- A clamp's opening arm lifts a channel-shaped spatter guard from inside. This piece is the surface that the arm pushes and slides on.
- Datum: the guard's hinge axis. The inner face of the guard's web lies 4 mm in front of it, and the flanges are 37 mm apart inside. The bends between web and flanges have an inside radius of 1 mm.
- A 5 mm pin crosses the guard 78 mm down and 1.4 mm behind the hinge.
- The web has a hole for a 3 mm rivet 13 mm down.
- The guard's open edge is 6 mm behind the hinge and its lower end 84 mm down. Nothing may stand out past either.
- The arm is 27 mm wide. It first touches near the pin, then its tip slides up toward the hinge.
- Contact force: a few newtons. Hot spatter nearby.
- 1,500 a year.

The arm needs a round nose to push on, then a smooth ramp with no edge to catch its tip. One strip gives both: 1.5 mm DC01, laser cut, bent once and curled at the end.

The strip is 35 mm wide, 1 mm clear of each flange, so the arm can't get beside it. That is the whole flat of the web: at 36 mm the strip's edges would ride on the guard's bends and hold it 0.13 mm off. It still leaves 4 mm of strip on each side of the arm. It starts 7 mm below the hinge and lies flat on the web for 14 mm, where the rivet holds it. Then it turns off by 8 degrees and runs straight for about 57 mm to the pin.

There it curls 270 degrees round the pin with a 5.1 mm eye. The eye is 8.1 mm across outside and stays about 0.5 mm inside the guard's open edge. Pin and rivet hold the strip at both ends, so the ramp between them needs no support. At a few newtons soft steel is enough, and it curls without cracking.

CAD program (OpenSCAD, mm):

```openscad
/*
Guard shoe. The arm's back lifts the guard by this eye, and then its tip slides up the slope.

Drawn from the middle of the strip's upper end, 3.25 mm in front of the hinge axis and 7 mm below it:
x runs down, y to the rear and z along the hinge.
*/

$fn = 96;
eps = 0.1;

NOSE_X = -215.5;
EAR_X = -221.5;
GUARD_T = 1.5;
GUARD_H = 11.5;
GUARD_EDGE = NOSE_X - EAR_X;
GUARD_BACK = GUARD_EDGE - GUARD_H;
SHOE_PIN_AT = [1.4, -78];
SHOE_PIN_D = 5;
SHOE_W = 35;  // as wide as the web is flat, between the guard's bends
SHOE_T = 1.5;
// the shoe behind its eye
SHOE_START = -7;
SHOE_SLOPE = 8;
SHOE_BEND_R = 3;
RIVET_Y = -13;
RIVET_D = 3;
CURL = 270;

SHOE_TAIL = [GUARD_BACK + GUARD_T + SHOE_T / 2, SHOE_START];
SHOE_PIN = [SHOE_TAIL[1] - SHOE_PIN_AT[1], SHOE_PIN_AT[0] - SHOE_TAIL[0]];  // from the tail, along the strip and to the rear
SHOE_EYE_R = (SHOE_PIN_D + 0.1 + SHOE_T) / 2;

// Points of an arc, from one angle to another.
function arc(centre, r, from, to) =
    let (n = ceil($fn * abs(to - from) / 360))
    [for (i = [0 : n]) let (a = from + (to - from) * i / n) centre + r * [cos(a), sin(a)]];

// The length of the first straight leg of a strip that runs from the origin along x, bends left,
// and curls to the right round a pin.
function first_leg(pin, bend_r, turn, eye_r) =
    let (second = (pin[1] - bend_r * (1 - cos(turn)) + eye_r * cos(turn)) / sin(turn))
    pin[0] - bend_r * sin(turn) - second * cos(turn) - eye_r * sin(turn);

// Such a strip seen on its edge, starting along x.
module strip_side(pin, bend_r, turn, eye_r, thickness) {
    bend = [first_leg(pin, bend_r, turn, eye_r), bend_r];
    half = thickness / 2;
    polygon(concat(
        [[0, -half]],
        arc(bend, bend_r + half, -90, turn - 90),
        arc(pin, eye_r - half, turn + 90, turn + 90 - CURL),
        arc(pin, eye_r + half, turn + 90 - CURL, turn + 90),
        arc(bend, bend_r - half, turn - 90, -90),
        [[0, half]]
    ));
}

module shoe() {
    difference() {
        linear_extrude(SHOE_W, center = true)
            strip_side(SHOE_PIN, SHOE_BEND_R, SHOE_SLOPE, SHOE_EYE_R, SHOE_T);
        translate([SHOE_START - RIVET_Y, 0, 0])
            rotate([90, 0, 0])
                cylinder(h = SHOE_T + 2 * eps, r = RIVET_D / 2 + 0.05, center = true);
    }
}

shoe();
```
